Inside a crawler's track frame, a 260 kg spring pack slides in lengthwise and must then lie in line with its piston; a pair of these bars carries it. The pack rests on two round seats, 272 mm in diameter, and the bars lie 55° to either side of straight down from its axis, 1 mm clear of the rims when the pack is centred. Each bar spans 1,086 mm between a bulkhead and a diaphragm that has a 275 mm opening on the same axis, and the frame's side walls are 180 mm from that axis. While the pack goes in, one seat with half the weight passes mid-span. The frame is open to mud below, and 400 bars are needed a year.

Half the pack, 1.28 kN, rests on two bars at 55°, so each takes 1.28 / (2 × cos 55°) = 1.1 kN square to its length. I use plain round bar in S355, sawn to 1,086 mm and welded at both ends. A round bar touches the seat's rim along a narrow line, so the pack slides easily and little dirt stays on top.

The diameter is 20 mm. With fixed ends and the load at mid-span, the moment is 1.1 kN × 1,086 / 8 = 0.15 kN m, which gives 190 MPa. Each bar bends by about 4.5 mm, so the seat sinks about 8 mm as it passes. That is acceptable in transit, because in service the seats lie near the bar's ends.

At this diameter the bar's inner edge comes within half a millimetre of the diaphragm's opening, so nearly the whole end has plate behind it to weld to. It needs no holes, flats or machining.

The model, in CadQuery:

```python
"""Cradle bar. The spring pack slides in on two of them, and lies there in line with the piston while the idler is out."""

import cadquery as cq

SPRING_X = 2400
SPRING_L = 921
SEAT_T = 25
CRADLE_D = 20
BULKHEAD_T = 38.1
BULKHEAD_X = SPRING_X - SPRING_L - SEAT_T - BULKHEAD_T
DIAPHRAGM_X = (790, 1140, 2540)

result = cq.Workplane("XY").circle(CRADLE_D / 2).extrude(DIAPHRAGM_X[-1] - BULKHEAD_X - BULKHEAD_T)
```
